Where the lead leaves a micro servo, something has to keep dust out and keep the wires off a sharp metal edge. Datum: joint plane between the rear cover and the main case, at the cover's outer end face.

- Notch in the cover: 5.2 mm wide, 3.9 mm deep from the joint, through an end wall 0.5 mm thick at its middle. The main case closes it.
- Cover inside: a round end of 4.4 mm radius, centred 4.9 mm in from the end face.
- Wires: three of 1.2 mm, side by side at 1.25 mm pitch, 2.55 mm from the joint plane. They are threaded through before soldering.
- Control board: begins 2.1 mm in from the end face.
- A tug on the lead must not pull the seal out.
- 1,500 a year.

This is a seal that has to grip, so it is made larger than its space. I mould it in NBR, 5.4 mm wide for the 5.2 mm notch and 4.3 mm deep for 3.9 mm. Closing the case squeezes it against the notch and onto the wires.

The wires share one slot, 3.7 × 1.2 mm, instead of three holes. Webs between holes would be only 0.05 mm thick at this pitch.

Inside the wall the rubber follows the cover's round end and grows wider than the notch, to about 6.4 mm. That flange is what stops an outward pull. The whole piece is 1.9 mm long, so it ends 0.2 mm short of the board. The slot runs straight through along the lead, and the mould opens the same way.

The part in FreeCAD (millimetres):

```python
"""Grommet. The origin is on the joint plane at the middle of the case, 11.5 in from the end face, which lies toward -X.

Z points into the main case. SEAM and WIRE_AT count from the main case's other joint, 9.2 above this one.
"""

import FreeCAD as App
import Part
from FreeCAD import Vector

CASE_L = 23
CASE_T = 10
MAIN_H = 9.2
REAR_H = 4.5
WALL = 0.6
ROOM_L, ROOM_W = 22, CASE_T - 2 * WALL  # inside both covers
WIRE = 1.2
WIRE_PITCH = 1.25
WIRE_AT = -11.75
GROMMET_W, GROMMET_TO, GROMMET_SQUEEZE = 5.2, -9.6, 0.2  # drawn free: the case squeezes it onto the wires
SEAM = -MAIN_H

height = REAR_H - WALL + 2 * GROMMET_SQUEEZE
bottom = GROMMET_SQUEEZE - height

# flange: the round end of the room
grommet = Part.makeCylinder(ROOM_W / 2, height, Vector(-(ROOM_L - ROOM_W) / 2, 0, bottom))
body_w = GROMMET_W + GROMMET_SQUEEZE
grommet = grommet.fuse(Part.makeBox(GROMMET_W, body_w, height, Vector(-CASE_L / 2, -body_w / 2, bottom)))
grommet = grommet.cut(Part.makeBox(CASE_L, CASE_T, height, Vector(GROMMET_TO, -CASE_T / 2, bottom)))

# one slot for the row of wires
y, z, r = WIRE_PITCH, WIRE_AT - SEAM, WIRE / 2
slot = Part.Wire([
    Part.LineSegment(Vector(GROMMET_TO, -y, z - r), Vector(GROMMET_TO, y, z - r)).toShape(),
    Part.Arc(Vector(GROMMET_TO, y, z - r), Vector(GROMMET_TO, y + r, z), Vector(GROMMET_TO, y, z + r)).toShape(),
    Part.LineSegment(Vector(GROMMET_TO, y, z + r), Vector(GROMMET_TO, -y, z + r)).toShape(),
    Part.Arc(Vector(GROMMET_TO, -y, z + r), Vector(GROMMET_TO, -y - r, z), Vector(GROMMET_TO, -y, z - r)).toShape(),
])
grommet = grommet.cut(Part.Face(slot).extrude(Vector(-GROMMET_W, 0, 0)))

result = grommet.removeSplitter()
Part.show(result)
```
